- Job: close the top of a drone's pod under the wing, and give the wing its seat.
- Datum: centre line, on the seam with the belly, below the wing's trailing edge. Distances run forward and up.
- Belly: half width 120 mm at the rear, 130 mm from 160 forward.
- Wing: underside flat at 119 up as far as 324 forward, then curving to a nose 17.6 higher at 415.
- Hatch: begins at 415.6.
- Cowl: behind the deck, its front edge at 5.
- Frames under it: at 5 to 11, 162 to 168 and 315 to 321.
- Metal wing fittings, 22 wide at 63 each side of centre, touch the wing from 11 to 61 and 265 to 315. They alone carry the wing's loads.
- Two circuit boards, up to 120 wide, must come out upward with the wing off.
- Sun heats it to 70 °C; rain.
- 40 a year, with little money for tooling.

The deck is a cover and a seat, since the wing's loads pass through the metal fittings. That allows a light shell: ASA, vacuum-formed with a 1.2 mm wall. ASA stands sun and rain, and one simple form suits 40 a year. The sides lean inward by 3° or more, so the shell leaves its form.

The top follows the wing's underside, flat at 119 mm and rising under the nose, where it keeps 0.3 mm of clearance.

One window of 154 × 306 mm does two jobs. The fittings reach 74 mm from the centre, so a half width of 77 mm lets them meet the wing without clamping plastic that would creep. The boards come out the same way. The window reaches from 10.5 to 316.5 mm, which leaves only a 5 mm strip at the rear; the frame bonded there supports it.

Front and rear ends are open, toward hatch and cowl.

The part in CadQuery (millimetres):

```python
"""Deck. y runs forward and z up from the seam; the brief's datum lies at y = -370."""

import math
import cadquery as cq

SIDES = (1, -1)
SEAM = 0.3  # gap between neighbouring shells
WING_Z, WING_TE, ROOT_CHORD = 469, -370, 415
NOSE_V, NOSE_RISE = 0.95, 0.04  # the nose lies at v = NOSE_V + NOSE_RISE * chord
CHIN = ((0.78, 0), (0.92, 0), (0.9995, 0.012))  # start and handles of the lower curve, in chords
POD_Z, POD_HALF, POD_WALL, POD_DRAFT = 350, 130, 1.2, 3
COWL_Y = -365
POD_ROWS = (
    (COWL_Y + SEAM, 120, -101, 0, 123, 3.3, 5), (-280, 128, -104, 0, 127, 3.3, 5), (-210, POD_HALF, -104, 0, 136, 3.3, 4.5),
    (-50, POD_HALF, -104, 0, 172, 3.3, 3.2), (0, POD_HALF, -104, 0, 168, 3.3, 3), (45, POD_HALF, -104, 0, 154, 3.3, 2.9),
    (110, POD_HALF, -104, 0, 129, 3.3, 2.7), (190, POD_HALF, -104, 0, 114, 3.3, 2.6), (270, POD_HALF, -104, 0, 114, 3.3, 2.5),
    (430, POD_HALF, -104, 0, 129, 3.2, 2.3), (520, 127, -101, 0, 135, 2.9, 2.2), (620, 114, -94, 0, 125, 2.5, 2.1),
    (700, 90, -77, 0, 98, 2.3, 2), (750, 60, -52, 0, 64, 2, 2), (775, 32, -28, 0, 34, 2, 2), (784, 6, -5, 0, 6, 2, 2))
HATCH_Y = WING_TE + ROOT_CHORD + SEAM
DECK_WINDOW, DECK_WINDOW_Y = (154, 306), -206.5  # both boards come out through it
SEAT_Z = WING_Z - POD_Z  # the wing's underside, above the pod's seam


def tan(degrees):
    return math.tan(math.radians(degrees))


def arch(y, half, mid, high, power, draft):
    """Half an outline across Y, from the widest line over the top (or under the bottom) and back to it."""
    lean = min(tan(draft) * abs(high), 0.6 * half)
    turns = [k * math.pi / 200 for k in range(201)]
    rise = [abs(math.sin(t)) ** (2 / power) if 0 < k < 200 else 0 for k, t in enumerate(turns)]
    fine = [((half - lean * r) * math.copysign(abs(math.cos(t)) ** (2 / power), math.cos(t)), mid + high * r) for t, r in zip(turns, rise)]
    run = [0]
    for a, b in zip(fine, fine[1:]):
        run.append(run[-1] + math.dist(a, b))
    points = [fine[0]]
    i = 0
    for k in range(1, 16):
        s = run[-1] * k / 16
        while run[i + 1] <= s:
            i += 1
        points.append([a + (b - a) * (s - run[i]) / (run[i + 1] - run[i]) for a, b in zip(fine[i], fine[i + 1])])
    ways = [cq.Vector(-lean, 0, way * high).normalized() * (run[-1] / 16) for way in SIDES]
    return cq.Edge.makeSpline([cq.Vector(x, y, z) for x, z in (*points, fine[-1])], ways, parameters=list(range(17)), scale=False)


def ring(row, draft=0):
    y, half, bottom, mid, top, below, above = row
    return cq.Wire.assembleEdges([arch(y, half, mid, top - mid, above, draft), arch(y, half, mid, bottom - mid, below, draft)])


def faired(rows, count):
    """Rows at even steps, on curves that pass through the given ones and never overshoot them."""
    steps = [math.hypot(b[0] - a[0], max(abs(v - u) for u, v in zip(a[1:5], b[1:5]))) for a, b in zip(rows, rows[1:])]
    rates = [[(v - u) / h for u, v in zip(a, b)] for a, b, h in zip(rows, rows[1:], steps)]
    slopes = [rates[0], *([2 * p * q / (p + q) if p * q > 0 else 0 for p, q in zip(a, b)] for a, b in zip(rates, rates[1:])), rates[-1]]
    out = []
    for i in range(count):
        s, k = i * sum(steps) / (count - 1), 0
        while k < len(steps) - 1 and s > steps[k]:
            s, k = s - steps[k], k + 1
        t, h = s / steps[k], steps[k]
        out.append([(1 + 2 * t) * (1 - t) ** 2 * a + t * (1 - t) ** 2 * h * p + t * t * (3 - 2 * t) * b + t * t * (t - 1) * h * q
                    for a, b, p, q in zip(rows[k], rows[k + 1], slopes[k], slopes[k + 1])])
    return out


def inward(rows, wall, open_end):
    """The rows of the room inside a wall. It runs past the open end: -1 the rear, 1 the front, 0 both."""
    out = []
    for k, row in enumerate(rows):
        before, after = rows[max(k - 1, 0)], rows[min(k + 1, len(rows) - 1)]
        slope = [(b - a) / (after[0] - before[0]) for a, b in zip(before, after)]
        end = -1 if k == 0 else 1 if k == len(rows) - 1 else None
        shift = wall * slope[1] / math.hypot(1, slope[1]) if end is None else end * (0.5 if open_end in (0, end) else -wall)
        out.append([v + rate * shift + way * wall * math.hypot(1, rate) for v, rate, way in zip(row, slope, (0, -1, 1, 0, -1, 0, 0))])
    return out


def hull(rows, draft=0):
    return cq.Solid.makeLoft([ring(row, draft) for row in rows])


def wing_curve(chord, inset):
    """The lower curve of a section, as four control points from its rear end to the nose."""
    nose = (chord - inset, NOSE_V + NOSE_RISE * chord)
    return [(u * chord - back * inset, v * chord + up * inset) for (u, v), back, up in zip(CHIN, (0, 0.3, 1), (1, 1, 1.1))] + [nose]


def pod_rows(wall=0):
    rows = faired(POD_ROWS, 56)
    return inward(rows, wall, -1) if wall else rows


def wing_seat(inset):
    """All that lies over the wing's underside, lowered by inset; it runs on flat behind the wing."""
    lower = [(WING_TE + u, SEAT_Z + v) for u, v in wing_curve(ROOT_CHORD, -inset)]
    lower[1:] = [(y + SEAM, z - SEAM * (k > 0)) for k, (y, z) in enumerate(lower[1:])]
    return (
        cq.Workplane("YZ", origin=(-200, 0, 0))
        .moveTo(*lower[0])
        .bezier(lower[1:], includeCurrent=True)
        .lineTo(lower[-1][0], 300)
        .lineTo(-700, 300)
        .lineTo(-700, lower[0][1])
        .close()
        .extrude(400)
    )


def deck_half(wall=0):
    """The pod above its seam and behind the hatch, up to the wing, or the room inside its wall."""
    front = HATCH_Y - SEAM + bool(wall)
    bottom = SEAM / 2 - 0.05 * bool(wall)
    block = cq.Workplane("XY", origin=(0, front - 700, bottom)).box(400, 700, 300, centered=(True, False, False))
    return cq.Workplane(obj=hull(pod_rows(wall), POD_DRAFT)).intersect(block).cut(wing_seat(wall))


window = (
    cq.Workplane("XY", origin=(0, DECK_WINDOW_Y, 0))
    .box(*DECK_WINDOW, 2 * SEAT_Z, centered=(True, True, False))
    .edges("|Z")
    .fillet(3.5)
)

result = deck_half().cut(deck_half(POD_WALL)).cut(window)
```
